- Double-ended air piston that turns a pinion; two per unit, 6,000 a year.
- Datum: bore axis, mid-stroke opposite the pinion; nose positive. Travel ±9.3.
- Bore 15, open toward the pinion for 7.6 either side of the datum.
- Pinion: 14 teeth, module 0.8, 20°, shift 0.3, axis 12.25 away.
- Stop at +36.3: a steel rim 6.6 across, 2.95 toward the pinion, 354 N.
- Cover at the other end: floor at -37.3. Travel that way is ended by the other piston's stop, through the pinion.
- Carries two guide rings (13 inside, 2.5 wide), two U-cup seals (15 x 10 x 3) and a ring magnet (11 x 6 x 2) that must never be struck.
- Rings and seals stay off the opening in service.
- A gauge must set depth and roll from the nose before the pinion enters.
- Compressed air up to 1.0 MPa, which may be damp.

Piston and rack are one piece, so no joint carries the load. Damp air and loaded teeth point to stainless 420: turned on a centre, teeth cut, then induction hardened.

The body is 14.4 across, which leaves the rings to touch the bore. Thirteen gaps give twelve full teeth, about 30 mm for 18.6 of travel. The ring grooves start 18.5 toward the nose and 17.3 toward the tail. At the end of travel the nearer ring is still about 0.4 mm from the opening. The seals sit outboard, so the toothed part stays free of pressure.

The nose ends at 27 and meets the stop with a flat face. Beside the contact a slot, 2 x 6 and 1.5 deep, lies parallel to the teeth for the gauge.

The tail ends in a 5.85 stub for the magnet. The stub stands 0.3 proud of it and clears the cover by 0.4, so if the other piston's stop is backed out too far, steel touches first.

The part in CadQuery (millimetres):

```python
"""Rack. Along z, nose up, teeth toward +x."""

import math
import cadquery as cq

EDGE, LEAD = 0.3, 0.5  # chamfers
BORE_Y = 12.25
MODULE = 0.8
TEETH = 14
SHIFT = 0.3
PRESSURE_ANGLE = 20
PITCH_R = MODULE * TEETH / 2
RACK_D, RACK_GAPS, RACK_NOSE, RACK_TAIL = 14.4, 13, 27, 25.3  # the stub beyond the tail stays 0.4 clear of the cover
GAUGE_SLOT_X, GAUGE_SLOT_W, GAUGE_SLOT_L, GAUGE_SLOT_H = -2.5, 2, 6, 1.5  # in the nose, beside the stop's face; a blade in it clocks the rack
MAGNET_T = 2
STUB_D = 5.85
STUB_PROUD = 0.3  # if the other piston's stop is backed out too far, the steel stub meets the cover and the magnet stays clear
STUB_L = MAGNET_T + STUB_PROUD
CENTRE_HOLE_H = 2  # 60 degree centre in the stub
STUB_END = -RACK_TAIL - STUB_L
RACK_PITCH_LINE = BORE_Y - PITCH_R - SHIFT * MODULE
RING_X = {1: 18.5, -1: 17.3}  # toward the nose and toward the tail; neither ring reaches the gear space at the end of the stroke
RING_GROOVE_W, RING_GROOVE_D, GROOVE_LAND = 2.7, 13, 0.8
SEAL_X = {end: x + RING_GROOVE_W + GROOVE_LAND for end, x in RING_X.items()}
SEAL_GROOVE_W, SEAL_GROOVE_D = 3.5, 10


def turned(outline):
    """A solid of revolution about Z, from (diameter, z) corners."""
    return (
        cq.Workplane("XZ")
        .polyline([(d / 2, z) for d, z in outline])
        .close()
        .revolve(360, (0, 0, 0), (0, 1, 0))
    )


slope, tooth_pitch = math.tan(math.radians(PRESSURE_ANGLE)), math.pi * MODULE
rack = turned([
    (0, STUB_END + CENTRE_HOLE_H), (2 * CENTRE_HOLE_H * math.tan(math.radians(30)), STUB_END),
    (STUB_D - 2 * EDGE, STUB_END), (STUB_D, STUB_END + EDGE), (STUB_D, -RACK_TAIL),
    (RACK_D - 2 * EDGE, -RACK_TAIL), (RACK_D, EDGE - RACK_TAIL),
    (RACK_D, RACK_NOSE - LEAD), (RACK_D - 2 * LEAD, RACK_NOSE), (0, RACK_NOSE),
])

# Grooves for wear rings and seals
for starts, width, d in ((RING_X, RING_GROOVE_W, RING_GROOVE_D), (SEAL_X, SEAL_GROOVE_W, SEAL_GROOVE_D)):
    for end, start in starts.items():
        groove = (
            cq.Workplane("XY", origin=(0, 0, end * (start + width / 2)))
            .circle(RACK_D)
            .circle(d / 2)
            .extrude(width / 2, both=True)
        )
        rack = rack.cut(groove)

# Tooth gaps
depth = 1.25 * MODULE
gap = (
    cq.Workplane("XZ", origin=(RACK_PITCH_LINE, 0, 0))
    .polyline([(x, s * (tooth_pitch / 4 + x * slope)) for x, s in ((-depth, -1), (depth, -1), (depth, 1), (-depth, 1))])
    .close()
    .extrude(RACK_D / 2, both=True)
)
for i in range(RACK_GAPS):
    rack = rack.cut(gap.translate((0, 0, (i - (RACK_GAPS - 1) / 2) * tooth_pitch)))

# Slot for the timing gauge, parallel to the teeth
gauge_slot = (
    cq.Workplane("XY", origin=(GAUGE_SLOT_X, 0, RACK_NOSE))
    .slot2D(GAUGE_SLOT_L, GAUGE_SLOT_W, 90)
    .extrude(-GAUGE_SLOT_H)
)
rack = rack.cut(gauge_slot)

result = rack
```
